This beam closes the right side of a packing machine's welded roof and carries one end of the cross beam behind the arm's drives. Measure y to the rear from mid-length, z from the underside, x outward from the middle.

- Fits between two columns, 100 mm wide, whose faces stand 1780 mm apart.
- A sheet fascia wraps it: 263 mm high inside, including 3 mm for shims on top. It takes M6 screws on top at x 0, y -600, 0 and 600.
- The cross beam, 100 wide and 80 high, joins the inner face at y 140, level with the top. It presses or lifts with up to 1.1 kN.
- From below, M6 screws hold glass brackets at x -30, y -650 and -130, and a cabinet at x 0, y 300 and 760.
- The cabinet's cables rise straight through at x 0, y 140, in 44 mm bushes. Only the two for the operator's panel turn forward inside the beam, and leave by its open front end into the column at z 205.
- Painted-frame environment, indoors. 40 a year.

The fascia decides the height: 260 mm leaves the 3 mm for shims, which take up welding error. The width matches the columns at 100 mm, so the faces meet flush for welding.

A closed tube in S235 suits this: it is sawn square to 1780 mm, drilled, tapped and welded in. The wall is 8 mm, enough for M6 threads cut straight into it, so no nuts are needed inside a closed section.

The cables enter by a 44 mm hole in the underside, and all but the operator's panel's two leave by another straight above it; those two leave by the open front end. Both holes lie where the cross beam loads the tube, so I check that section: 1.1 kN gives 477 N m, and 477,000 / 237,500 mm³ is about 2 N/mm². The holes cost nothing that matters.

The top has three threaded holes and the underside four, placed as the fascia, glass and cabinet ask.

The part in OpenSCAD (millimetres):

```openscad
// Right roof beam. Here z is measured from the floor, so the underside lies at z = 1855.

$fn = 96;
eps = 0.1;

HALF_Y = 1000;
TUBE = 100;  // frame tube
WALL = 8;
INSET = 60;  // the tube's centre behind the fascia
COLUMN_Y = HALF_Y - INSET;
BAY_Y = COLUMN_Y - TUBE / 2;
ROOF_Z = 1855;
ROOF_TOP = 2118;
COVER_PLAY = 3;  // covers, fascias and skirts are so much higher inside than the welded frame; shims take it up
BEAM_TOP = ROOF_TOP - COVER_PLAY;
BEARER_Y = [300, 760];
CROSS_Y = 140;
DUCT_D = 44;
SIDE_SCREWS = [-600, 0, 600];
LINER_SCREW_IN = 30;
PANE_SCREW_IN = INSET - LINER_SCREW_IN;
PANE_BRACKETS = [-650, -130];

module rounded_rectangle(w, h, r) {
    offset(r = r)
        square([w - 2 * r, h - 2 * r], center = true);
}

module tube_section(w, h, wall) {
    difference() {
        rounded_rectangle(w, h, 2 * wall);
        rounded_rectangle(w - 2 * wall, h - 2 * wall, wall);
    }
}

// Holes up through a wall whose underside is at z.
module holes(d, points, z) {
    for (p = points)
        translate([p[0], p[1], z - eps])
            cylinder(d = d, h = WALL + 2 * eps);
}

// For the pane brackets and the cabinet, about the side beam's middle.
module soffit_holes(z, d) {
    holes(d, [for (y = PANE_BRACKETS) [-PANE_SCREW_IN, y]], z);
    holes(d, [for (y = BEARER_Y) [0, y]], z);
    holes(DUCT_D, [[0, CROSS_Y]], z);
}

difference() {
    translate([0, 0, (ROOF_Z + BEAM_TOP) / 2])
        rotate([90, 0, 0])
            linear_extrude(height = 2 * BAY_Y, center = true)
                tube_section(TUBE, BEAM_TOP - ROOF_Z, WALL);

    holes(6, [for (y = SIDE_SCREWS) [0, y]], BEAM_TOP - WALL);
    soffit_holes(ROOF_Z, 6);
    holes(DUCT_D, [[0, CROSS_Y]], BEAM_TOP - WALL);
}
```
